This lid closes a slide-in server power supply and lets its cooling air in. The tray below is 55 wide outside, with 0.8 walls up to z 39.5. Datum: left outer face x 0, module front y 0, underside z 0 (mm).

- Bay opening 56x41, stop at y 260; corner x<18, y>246 stays free.
- M3 screws through the tray's walls at z 35.2: left y 64, 236; right y 128.3, 168.2, 256; and facing the free corner, at x 19, y 255, z 10.7.
- Front panel's tongue lies below, top at z 39.2, y 17–26.5; M3 screw at x 44.5, y 22.
- Fan in rubber caps: x 12–54.2, y 132.5–164.5, fan's top at z 39.5. Two 3 mm pins at z 35.5 end at y 166.5; hold them down.
- Two earthing strips 0.1 thick, arching out at x 9 and 20.8, y 34–48, fixed at y 50.3.
- Labels 0.1 thick on top: two sunk below the surface, 43 wide about x 27.5, at y 55–129 and 173–238; a warning triangle at x 38.6, y 39 lies on the surface.
- Circuit board leaves the rear at z 5–6.6.
- Tray's floor, z 0–0.8, has a slot at x 50.85–52.35, y 253.6–258.3; at x 3.6–22, before the free corner, it ends at y 243.9.
- 2 l/s of air enters behind.
- 200,000 a year.

With the lid's top at z 40, the fan's top is 0.3 above its underside, so the lid has a window there. Behind the window a lip turns down. Its ends lie 0.3 mm above the two pins and keep the fan from rising.

The material is galvanised steel, 0.8 thick, from a progressive die. Skirts reach down inside the tray's walls to z 31.6. A thread in 0.8 sheet would have 1.6 turns, so each side screw's hole is drawn into a collar 1.8 long, which gives 3.6.

Two grilles fold down at the rear, one at the free corner and one above the board. Their 43 holes give about 890 mm², so 2 l/s enters at 2.2 m/s. The webs are 0.8 wide. A flange stiffens each grille, and the rear one ends in a toe that stands in the tray's floor.

Half-sheared pegs hold the earthing strips and are staked over them, which saves loose rivets.

The model, in FreeCAD:

```python
"""Cover."""

import math

import FreeCAD as App
import Part
from FreeCAD import Vector

W, H, L = 55, 40, 260
T, R = 0.8, 1.0  # sheet, and the inside radius of its bends
BEND = T + R
RELIEF = 1.2
SEAM = 17  # where base and cover begin
SKIRT_Z = 31.6
SKIRT_Y = (46, 28)  # where the left and right skirts begin
KEY_X, KEY_Y = 19, 245  # the rear left corner is cut away as a key
SCREW_Z = 35.2
LEFT_SCREWS = (64, 236)
RIGHT_SCREWS = (128.3, 168.2, 256)
TOP_SCREW = (44.5, 22)
M3, M3_CLEAR, M3_HEAD, COLLAR_H, SINK_ANGLE = 3, 3.4, 5.4, 1, 120
RECESSES = ((92, 47, 78), (205.5, 47, 69))  # for the labels: middle y, width, length
RECESS_H = 0.2
GRILLE_W, GRILLE_H, GRILLE_WEB, GRILLE_TOP = (3.5, 4.7), 5, 0.8, 37  # the rear is 40% open
GRILLE_SCREW, GRILLE_EAR = (255, 10.7), 6.6
FLANGE_X, FLANGE_TOP, TOE_Y = 51.6, 30, (254, 257.9)  # the rear grille's flange, whose toe stands in the floor
VENT_R = 0.5
FINGER_X, FINGER_Y, FINGER_WINDOW = (9, 20.8), 41.3, (7.6, 14)
FINGER_T = 0.1
STAKE_Y, STAKE_D, STAKE_H = 50.3, 2, 0.48
FAN = 38
FAN_LEN = 28
FAN_HOLES = 30
FAN_AT = (33.1, 148.5, 20.5)
RUBBER = 2.1
EAR_T = 2
FAN_PIN = 3
WINDOW_X = FAN_AT[0] - FAN / 2 - RUBBER
FAN_FRONT, FAN_REAR = FAN_AT[1] - FAN_LEN / 2, FAN_AT[1] + FAN_LEN / 2

X, Y, Z = Vector(1, 0, 0), Vector(0, 1, 0), Vector(0, 0, 1)


def level(z):
    return App.Placement(Vector(0, 0, z), App.Rotation())


def across(y):
    """Placement (x, z) that looks toward the front."""
    return App.Placement(Vector(0, y, 0), App.Rotation(X, 90))


def along(x):
    """Placement (y, z) that looks toward the right."""
    return App.Placement(Vector(x, 0, 0), App.Rotation(Vector(1, 1, 1), 120))


def span(x0, x1, y0, y1, z0, z1):
    """A box from its six sides."""
    corner = Vector(min(x0, x1), min(y0, y1), min(z0, z1))
    return Part.makeBox(abs(x1 - x0), abs(y1 - y0), abs(z1 - z0), corner)


def edges_along(shape, way):
    return [e for e in shape.Edges if abs(e.tangentAt(e.FirstParameter).dot(way)) > 0.99]


def bent(place, x, y, foot, end, length):
    """A bent sheet whose middle runs from (x, foot) up to (x, y) and across to (end, y)."""
    u = 1 if end > x else -1
    cx, cy = x + u * (T / 2 + R), y - T / 2 - R  # centre of the bend

    def arc(r):
        s = r * math.sqrt(0.5)
        return Part.Arc(
            Vector(cx - u * r, cy, 0), Vector(cx - u * s, cy + s, 0), Vector(cx, cy + r, 0)
        ).toShape()

    leg = Part.makePolygon([
        Vector(cx - u * R, cy, 0),
        Vector(cx - u * R, foot, 0),
        Vector(cx - u * BEND, foot, 0),
        Vector(cx - u * BEND, cy, 0),
    ])
    flat = Part.makePolygon([
        Vector(cx, cy + BEND, 0),
        Vector(end, cy + BEND, 0),
        Vector(end, cy + R, 0),
        Vector(cx, cy + R, 0),
    ])
    section = Part.Wire(leg.Edges + [arc(BEND)] + flat.Edges + [arc(R)])
    sheet = Part.Face(section).extrude(Vector(0, 0, length))
    sheet.Placement = place
    return sheet


def grille(middle, y, width, columns, rows):
    vents = []
    for i in range(columns):
        x = middle + (i - (columns - 1) / 2) * (width + GRILLE_WEB)
        for j in range(rows):
            z = GRILLE_TOP - j * (GRILLE_H + GRILLE_WEB)
            vent = span(x - width / 2, x + width / 2, y - T, y, z - GRILLE_H, z)
            vents.append(vent.makeFillet(VENT_R, edges_along(vent, Y)))
    return vents


def collars(body, x, places, way):
    """Extruded and tapped M3 holes; x is the face that the screws enter, way their direction along x."""
    depth = T + COLLAR_H
    for y, z in places:
        at = Vector(x, y, z)
        body = body.fuse(Part.makeCylinder((M3 + T) / 2, depth, at, X * way))
        body = body.cut(Part.makeCylinder(M3 / 2, depth, at, X * way))
    return body


SIDE_SCREWS = (
    (T, [(y, SCREW_Z) for y in LEFT_SCREWS], 1),
    (KEY_X + T, [GRILLE_SCREW], 1),
    (W - T, [(y, SCREW_Z) for y in RIGHT_SCREWS], -1),
)
staked = True

mid, x0, x1 = H - T / 2, T + BEND, W - T - BEND  # the top is flat from x0 to x1
lip_y, lip_x, ear_z = FAN_REAR + EAR_T, (WINDOW_X + 3, x1 - 2), GRILLE_SCREW[1] - GRILLE_EAR / 2
grilles = ((x0 + RELIEF, KEY_X - RELIEF, KEY_Y, 0.1, 3, 6), (KEY_X + T + BEND, FLANGE_X - R - T / 2, L, ear_z, 5, 5))

p = span(x0, x1, SEAM, KEY_Y - BEND, H - T, H)
for edges in (
    (KEY_X, x1, SEAM, L - BEND),
    (T + 0.1, x0, SEAM, SKIRT_Y[0] - RELIEF),
    (x1, W - T - 0.1, SEAM, SKIRT_Y[1] - RELIEF),
):
    p = p.fuse(span(*edges, H - T, H))
for edges in (
    (WINDOW_X, x1, FAN_FRONT - 0.3, lip_y),
    (WINDOW_X, lip_x[1] + RELIEF, lip_y, lip_y + BEND),
):
    p = p.cut(span(*edges, H - T, H))
for x in FINGER_X:
    w, length = FINGER_WINDOW
    window = span(x - w / 2, x + w / 2, FINGER_Y - length / 2, FINGER_Y + length / 2, H - T, H)
    p = p.cut(window.makeFillet(VENT_R, edges_along(window, Z)))

skirts = (
    (1.5 * T, x0, SKIRT_Y[0], KEY_Y - BEND),
    (W - 1.5 * T, x1, SKIRT_Y[1], FAN_FRONT - EAR_T - 0.2),
    (W - 1.5 * T, x1, lip_y, L - BEND + 1.2),
)
for x, root, y0, y1 in skirts:
    p = p.fuse(bent(across(y1), x, mid, SKIRT_Z, root + (root - x) / 2, y1 - y0))

# lip behind the fan
p = p.fuse(bent(along(lip_x[0]), lip_y + T / 2, mid, H - 3.6, lip_y + 3, lip_x[1] - lip_x[0]))
for side in (-1, 1):  # its ends lie just over the tips of the fan's pins
    end = span(
        FAN_AT[0] + side * (FAN_HOLES / 2 - FAN_PIN),
        FAN_AT[0] + side * FAN / 2,
        lip_y,
        lip_y + T,
        0,
        FAN_AT[2] + (FAN_HOLES + FAN_PIN) / 2 + 0.3,
    )
    p = p.cut(end)

for (xa, xb, y, z, *count), width in zip(grilles, GRILLE_W):
    p = p.fuse(bent(along(xa), y - T / 2, mid, z, y - 3, xb - xa))
    p = p.cut(grille((xa + xb) / 2, y, width, *count))

# ear that screws the rear grille to the key's wall
x, y = KEY_X + 1.5 * T, L - T / 2
p = p.fuse(bent(level(ear_z), x, y, GRILLE_SCREW[0] - GRILLE_EAR / 2, x + BEND, GRILLE_EAR))

# a flange stiffens each grille
p = p.fuse(bent(level(ear_z), FLANGE_X, y, TOE_Y[0], FLANGE_X - BEND, FLANGE_TOP - ear_z))
x, y = grilles[0][0] - R - T / 2, KEY_Y - T / 2
p = p.fuse(bent(level(ear_z), x, y, y - 4, x + BEND, FLANGE_TOP - ear_z))

toe = span(FLANGE_X - T / 2, FLANGE_X + T / 2, *TOE_Y, 0.1, ear_z)
p = p.fuse(toe.makeChamfer(0.5, [e for e in edges_along(toe, X) if e.CenterOfMass.z < ear_z / 2]))

for y, w, length in RECESSES:  # the warning label has no recess
    dx, dy = w / 2 + RECESS_H, length / 2 + RECESS_H
    z = H - RECESS_H
    recess = span(W / 2 - dx, W / 2 + dx, y - dy, y + dy, z, z + T)
    recess = recess.makeFillet(2 + RECESS_H, edges_along(recess, Z))
    floor = min(recess.Faces, key=lambda f: f.CenterOfMass.z)
    recess = recess.makeChamfer(RECESS_H, floor.Edges)  # its walls slope at 45 degrees
    p = p.fuse(recess.translated(Vector(0, 0, -T))).cut(recess)

# half-sheared pegs, staked over the fingers
for x in FINGER_X:
    top = Vector(x, STAKE_Y, H)
    p = p.fuse(Part.makeCylinder(STAKE_D / 2, T + (FINGER_T if staked else STAKE_H), top, -Z))
    p = p.cut(Part.makeCylinder(STAKE_D / 2, STAKE_H, top, -Z))
    if staked:
        head = Vector(x, STAKE_Y, H - T - FINGER_T)
        p = p.fuse(Part.makeCylinder(0.7 * STAKE_D, (STAKE_H - FINGER_T) / 2, head, -Z))

for x, places, way in SIDE_SCREWS:
    p = collars(p, x, places, way)

top = Vector(*TOP_SCREW, H)
sink_h = M3_HEAD / 2 / math.tan(math.radians(SINK_ANGLE / 2))
p = p.cut(Part.makeCylinder(M3_CLEAR / 2, T, top, -Z))
p = p.cut(Part.makeCone(M3_HEAD / 2, 0, sink_h, top, -Z))

result = p.removeSplitter()
Part.show(result)
```
